The pawl that holds a winch's load swings on this piece, which stands out from a steel cheek. The pawl pushes sideways on it with 1.2 kN.

Datum is the cheek's outer face. The cheek is 3.5 mm thick with a 12.3 mm round hole. A loose washer, 8.4 mm bore and 2 mm thick, lies from 7.1 to 9.1 mm and has to be kept from sliding inward. The pawl, with an 8.2 mm bore, lies from 9.3 to 13.3 mm and must stay on, yet come off for service. Between cheek and washer a spring coil surrounds the pivot, so keep within 11 mm of its axis. A cover closes the space 23 mm out.

On the inside of the cheek, rivet heads on a turning drum pass only 3.0 mm away. The piece must not work loose. Wet, outdoors; 20,000 a year.

It is a stepped bolt put through from inside. The hexagon head is only 2 mm high, which leaves 1 mm to the passing rivets, and 17 mm across flats for a thin spanner.

The 12 mm part fills the hole and is threaded M12 x 1.5 for a thin nut, 6 mm high, secured with thread locker. It ends at 7.1 mm in a shoulder that carries the washer. From there an 8 mm pin takes the pawl. A 7 mm groove at 13.5 mm holds an E-clip, which pulls off sideways.

The pawl's middle is 11.3 mm from the cheek: 1,200 N x 11.3 mm = 13.6 N m, about 130 MPa in the thread's core. The pin sees 1,200 x 4.2 mm = 5 N m, or 100 MPa.

The steps only get smaller away from the head, so it can be cold-headed from 23MnB4 wire. Thread and groove are rolled, and it is zinc plated.

The part in FreeCAD (millimetres):

```python
"""Pawl pivot. z runs outward from under the head, at the cheek's inner face; the brief's datum, the outer face, is at z = 3.5."""

import math

import FreeCAD as App
import Part
from FreeCAD import Vector

PLATE = 3.5
HALF_WIDTH = 45
INSIDE = HALF_WIDTH - PLATE
FLOAT = 0.3
BUSH_FLANGE_T = 2.5
DISC_T = 4
LINING_T = 2.5
RATCHET_T = 4
DISC_Y = HALF_WIDTH + BUSH_FLANGE_T + FLOAT
RATCHET_Y = DISC_Y + DISC_T + LINING_T
PIVOT_AF = 17
PIVOT_HEAD = 2
PIVOT_THREAD = 12
PIVOT_PIN = 8
ECLIP_GROOVE, ECLIP_T = 7, 0.9  # groove for clip DIN 6799 7
SPRING_WASHER = (24, 8.4, 2)  # keeps the spring's coil off the pawl
PIVOT_STEP = RATCHET_Y - 0.2 - SPRING_WASHER[2] - INSIDE
PIVOT_CLIP = RATCHET_Y + RATCHET_T + 0.2 - INSIDE
PIVOT_L = PIVOT_CLIP + 2.8


def cylinder(radius, z0, z1):
    return Part.makeCylinder(radius, z1 - z0, Vector(0, 0, z0))


pin, groove, thread = PIVOT_PIN / 2, ECLIP_GROOVE / 2, PIVOT_THREAD / 2
groove_end = PIVOT_CLIP + ECLIP_T + 0.05
part = cylinder(thread, 0, PIVOT_STEP).multiFuse([
    cylinder(pin, PIVOT_STEP, PIVOT_CLIP),
    cylinder(groove, PIVOT_CLIP, groove_end),
    cylinder(pin, groove_end, PIVOT_L),
])

corner = PIVOT_AF / 2 / math.cos(math.pi / 6)
hexagon = [Vector(corner * math.cos(i * math.pi / 3), corner * math.sin(i * math.pi / 3), 0) for i in range(6)]
head = Part.Face(Part.makePolygon(hexagon + hexagon[:1])).extrude(Vector(0, 0, -PIVOT_HEAD))

result = part.fuse(head).removeSplitter()
Part.show(result)
```
